To tension an endless belt, a small lift must be able to shift its top pulley 0.6 mm up or down and keep it there. The pulley's shaft runs in two flanged ball bearings, 7 mm across and 3 mm wide with flanges of 8.1 × 0.8 mm, and these sit in a part that turns in a 10 mm bore through a head 11.5 mm thick; the bore is slit and a screw closes it. Taking the head's front face as datum, the front bearing's flange must end flush with it; behind the head, a circuit board leaves a half-round notch of 6.4 mm radius about the bore's axis, and the adjustment is made from there before the board goes on. Ninety are needed a year.

Turning a bush whose bearing seat lies 0.6 mm off centre gives the whole adjustment with one part and no slide. It is turned from free-cutting steel 11SMnPb30, because the wall on the thin side is under 1 mm and has to keep its shape when the head closes on it.

The outside is 9.97 mm, so it turns freely in the 10 mm bore until it is locked. The bearing seat is reamed 7.01 mm right through in one pass, which keeps both bearings in line. The outer rings slide in, and their flanges rest on the bush's two ends.

Over the front 3 mm the outside is relieved to 9.8 mm. There the clamped head doesn't touch it and can't squeeze the front bearing.

A rim of 12 × 1.5 mm stays behind the head. It stops the bush from passing through and has two flats for an 11 mm spanner. The bush is 12.2 mm long, which brings the front flange flush.

CAD program (build123d, mm):

```python
"""Eccentric bush. Z is the axis of its outside, and runs from the rim's rear face at Z = 0 to the front; the head's front face lies at Z = 13."""

import math
from typing import NamedTuple
from build123d import *

PITCH = {2: 0.4, 2.5: 0.45, 3: 0.5}
TAP_DRILL = {2: 1.6, 2.5: 2.05, 3: 2.5}
LEAD_IN = 0.3
DRILL_POINT = 118
BEARING_D = 7
BEARING_RIM_T = 0.8
BEARING_SEAT_D = BEARING_D + 0.01  # H7
HEAD_T = 11.5
BUSH_BORE, BUSH_PLAY = 10, 0.03
ECCENTRIC, BUSH_RIM_D, BUSH_RIM_T, BUSH_FLATS = 0.6, 12, 1.5, 11
BUSH_RELIEF_D, BUSH_RELIEF_W, BUSH_CHAMFER = 9.8, 3, 0.2  # keeps the head's clamp off the front bearing
BUSH_L = BUSH_RIM_T + HEAD_T - BEARING_RIM_T  # the front bearing ends flush with the head


class Holes(NamedTuple):
    """Equal holes: where they enter, the way they run."""

    name: str
    at: list
    way: tuple
    d: float
    depth: float
    kind: str = "drill"  # drill, flat (bottom), ream or tap
    through: bool = False
    sink: float = 0  # diameter of a 90 degree countersink
    bore: tuple = ()  # counterbore: diameter, depth

    @property
    def mouth(self):
        return self.sink or {"tap": self.d + LEAD_IN, "ream": self.d + 2 * LEAD_IN}.get(self.kind, 0)

    @property
    def drill_d(self):
        return TAP_DRILL[self.d] if self.kind == "tap" else round(self.d - 0.2 * (self.kind == "ream"), 1)

    @property
    def drill_depth(self):
        return self.depth + (3 * PITCH[self.d] if self.kind == "tap" else 0.6 * (self.kind == "ream"))

    def cutter(self):
        """The room of one hole, from the origin down."""
        r = self.d / 2
        if self.bore:
            points = [(self.bore[0] / 2, 0), (self.bore[0] / 2, -self.bore[1]), (r, -self.bore[1])]
        else:
            points = [(self.mouth / 2, 0), (r, r - self.mouth / 2)] if self.mouth else [(r, 0)]
        points.append((r, -self.depth))
        if self.through or self.kind == "flat":
            points.append((0, -self.depth))
        else:
            if self.kind != "drill":
                points += [(self.drill_d / 2, -self.depth), (self.drill_d / 2, -self.drill_depth)]
            points.append((0, -self.drill_depth - self.drill_d / 2 / math.tan(math.radians(DRILL_POINT / 2))))
        return Solid.revolve(Face(Wire.make_polygon([(x, 0, z) for x, z in [(0, 0), *points]])), 360, Axis.Z)


RIGHT, LEFT, BACK, FRONT, UP, DOWN = (1, 0, 0), (-1, 0, 0), (0, 1, 0), (0, -1, 0), (0, 0, 1), (0, 0, -1)
BEARING_SEAT = Holes("bearing seat", [(-ECCENTRIC, 0, BUSH_L)], DOWN, BEARING_SEAT_D, BUSH_L, "ream", True)


def facing(at, way):
    """The place at a point whose own Z runs the given way."""
    turns = {UP: (0, 0, 0), DOWN: (180, 0, 0), BACK: (-90, 0, 0), FRONT: (90, 0, 0), RIGHT: (0, 90, 0), LEFT: (0, -90, 0)}
    return Location(at, turns[way])


def mouths(holes, inward=0.0, of=Pos()):
    """The places of a set of holes, looking out of them, so far in from their mouths; of is the place of their piece."""
    return [of * facing(at, tuple(-v for v in holes.way)) * Pos(0, 0, -inward) for at in holes.at]


def cutters(*sets):
    return [holes.cutter().moved(place) for holes in sets for place in mouths(holes)]


ON_BASE = (Align.CENTER, Align.CENTER, Align.MIN)

with BuildPart() as bush:
    # its nose is relieved over the front bearing
    Cylinder(BUSH_RELIEF_D / 2, BUSH_L, align=ON_BASE)
    chamfer(bush.edges().sort_by(Axis.Z)[-1], BUSH_CHAMFER)
    Cylinder((BUSH_BORE - BUSH_PLAY) / 2, BUSH_L - BUSH_RELIEF_W, align=ON_BASE)
    # the rim, with flats for a spanner
    with BuildSketch():
        Circle(BUSH_RIM_D / 2)
        Rectangle(BUSH_RIM_D + 1, BUSH_FLATS, mode=Mode.INTERSECT)
    extrude(amount=BUSH_RIM_T)
    add(cutters(BEARING_SEAT), mode=Mode.SUBTRACT)
    chamfer(bush.faces().sort_by(Axis.Z)[0].inner_wires()[0].edges(), LEAD_IN)

result = bush.part
```
